Design the member that holds the tops of two rack uprights in the welded steel frame of a pumping station, 30 a year. It spans 1,123.8 mm between the front and rear top rails, which are 38.1 mm high with corners rounded to 3.5 mm, and its underside must be flush with theirs. The uprights end at that underside, cover 32 x 30 mm each, and are centred 67 and 259 mm behind the front rail's inner face; if they were to hang from this member with their whole half of a 24 kg rack, it would carry 60 N at each.

The uprights need a flat landing from below, and the span needs some height. An equal angle gives both: its lower leg, 38.1 mm wide, covers the 32 mm uprights, and its standing leg fills the 38.1 mm height of the rails, so that each end meets the whole flat of a rail's side, 31.1 mm high. The lower leg lies beside the rail's rounded corner and touches it only at its upper edge, so it is welded there from above.

With the wall at 3.2 mm, the worst case of 60 N at each upright gives about 15 N m. An angle's principal axes lie at 45 degrees to its legs, so it also bends sideways under this load, and the stress reaches about 16 MPa, far below the 235 MPa at which S235 yields. The angle weighs 1.8 kg per metre; a square tube of the same size with a 2 mm wall would weigh about 2.2 kg and isn't needed for this load. The open section also leaves the welds at the ends within reach from above.

It is S235, sawn square at both ends and not drilled.

The part in CadQuery (millimetres):

```python
"""Top angle."""

import cadquery as cq

DEPTH = 1200
TUBE = 38.1
SPAN_Y = DEPTH - 2 * TUBE
ANGLE_WALL = 3.2

result = (
    cq.Workplane("XY")
    .box(TUBE, SPAN_Y, TUBE, centered=False)
    .cut(
        cq.Workplane("XY", origin=(ANGLE_WALL, 0, ANGLE_WALL))
        .box(TUBE - ANGLE_WALL, SPAN_Y, TUBE - ANGLE_WALL, centered=False)
    )
)
```
